- Carries battery and electronics inside an underwater vehicle's dry hull. The hull sections slide over it; the narrowest ring round it has a bore of 184 mm.
- Datum: the front saddle's middle, x aft; y from the hull's axis, positive to starboard.
- Three saddles, x 0, 225 and 712: flat tops 68 mm below the axis, M4 threads at y ±40. They also take heat to the hull.
- Battery: 5.7 kg, x 11 to 329; 112 N in a hoisting snatch. Its stop: x 335.5, M4 at y ±40.
- A deck straddles the part, 126 mm between its walls: M3 screws at x 21, 115, 209, 303, 16 mm above the saddles' tops.
- Boards on pressed M3 standoffs, 4.5 mm in from their corners: 130 x 104 at x 413; 96 x 52 at x 555, y ±27, and x 656, y 27.
- Converter: x 667 ±20, y -32, M3.
- Dry air. 40 a year.

The tray is one shallow channel of 3 mm aluminium 5052-H32, laser-cut with its floor holes and bent twice. The alloy bends without cracking and conducts heat to the saddles. Anodising protects it.

It is 725 mm long and 126 mm wide, with walls 22 mm high. The walls stiffen the floor and take the deck's screws in M3 threads, drilled and tapped after bending. Even with the whole 112 N in the middle of the longer span, 487 mm, the moment is 13.6 N m and the stress about 17 MPa.

The bends matter for room. A sharp lower corner would lie 92.7 mm from the hull's axis and foul the 92 mm radius of the bores. With an outside bend radius of 6 mm it lies at 90.2 mm and clears them by 1.8 mm.

Standoffs press into 4.2 mm holes, so the boards are fitted from above with no nuts below.

CAD program (CadQuery, mm):

```python
"""Main tray. y runs aft from the vehicle's nose tip, with the front saddle's middle at 537; x is the brief's y reversed.
z = 0 is the floor's underside, which lies on the saddles' tops."""

import cadquery as cq

CLEARANCE = {2: 2.4, 3: 3.4, 4: 4.5, 5: 5.5, 6: 6.6}  # ISO 273 medium holes


def grid(xs, ys):
    return [(x, y) for x in xs for y in ys]


def both(v):
    return -v, v


TRAY_T = 3
TRAY_FRONT, TRAY_BACK, TRAY_W, TRAY_H = 531, 1256, 126, 22
TRAY_L = TRAY_BACK - TRAY_FRONT
SADDLE_XS = (537, 762, 1249)
SADDLE_T = 12
SADDLE_SCREW_Y = 40
PACK_FRONT = 548
CELL_PITCH = 19
CELL_ROWS = 16
BATTERY_L = CELL_ROWS * CELL_PITCH + 2
BMS_L = 12
STOP_X = PACK_FRONT + BATTERY_L + BMS_L + 0.5 + SADDLE_T / 2
DECK_BACK = 850
DECK_SCREW_XS, DECK_SCREW_Z = range(PACK_FRONT + 10, DECK_BACK, 94), 16
DECK_SCREW_D = 3
STANDOFF_D = 4.2
BOARD_INSET = 4.5
CONVERTER_X = 1204
CONVERTER_Y = -32
CONVERTER_SCREWS = grid(both(20), (0,))


def posts(length, width, seats):
    """The standoffs of a board; seats holds the middle of each copy."""
    holes = grid(both(length / 2 - BOARD_INSET), both(width / 2 - BOARD_INSET))
    return [(x + a, y + b) for x, y in seats for a, b in holes]


POWER_BOARD = posts(130, 104, [(950, 0)])
DRIVER_BOARD = posts(96, 52, [(1092, -27), (1092, 27), (1193, 27)])


def floor_holes(points, d):
    """Holes through the floor, at points given as (distance aft, brief's y)."""
    return (
        cq.Workplane("XY", origin=(0, 0, -1))
        .pushPoints([(-y, x) for x, y in points])
        .circle(d / 2)
        .extrude(TRAY_T + 2)
    )


# Folded sheet, with an inside bend radius of one thickness
inside = (
    cq.Workplane("XY", origin=(0, TRAY_FRONT, TRAY_T))
    .box(TRAY_W - 2 * TRAY_T, TRAY_L, TRAY_H, centered=(True, False, False))
    .edges("|Y and <Z")
    .fillet(TRAY_T)
)
tray = (
    cq.Workplane("XY", origin=(0, TRAY_FRONT, 0))
    .box(TRAY_W, TRAY_L, TRAY_H, centered=(True, False, False))
    .edges("|Y and <Z")
    .fillet(2 * TRAY_T)
    .cut(inside)
    .edges("|X and >Z")
    .fillet(5)
)

# Floor holes
tray = (
    tray.cut(floor_holes(grid((*SADDLE_XS, STOP_X), both(SADDLE_SCREW_Y)), CLEARANCE[4]))
    .cut(floor_holes([(CONVERTER_X + x, CONVERTER_Y + y) for x, y in CONVERTER_SCREWS], CLEARANCE[3]))
    .cut(floor_holes(POWER_BOARD + DRIVER_BOARD, STANDOFF_D))
)

# Deck screws, through both walls
deck_taps = (
    cq.Workplane("YZ")
    .pushPoints(grid(DECK_SCREW_XS, (DECK_SCREW_Z,)))
    .circle(DECK_SCREW_D / 2)
    .extrude(TRAY_W, both=True)
)

result = tray.cut(deck_taps)
```
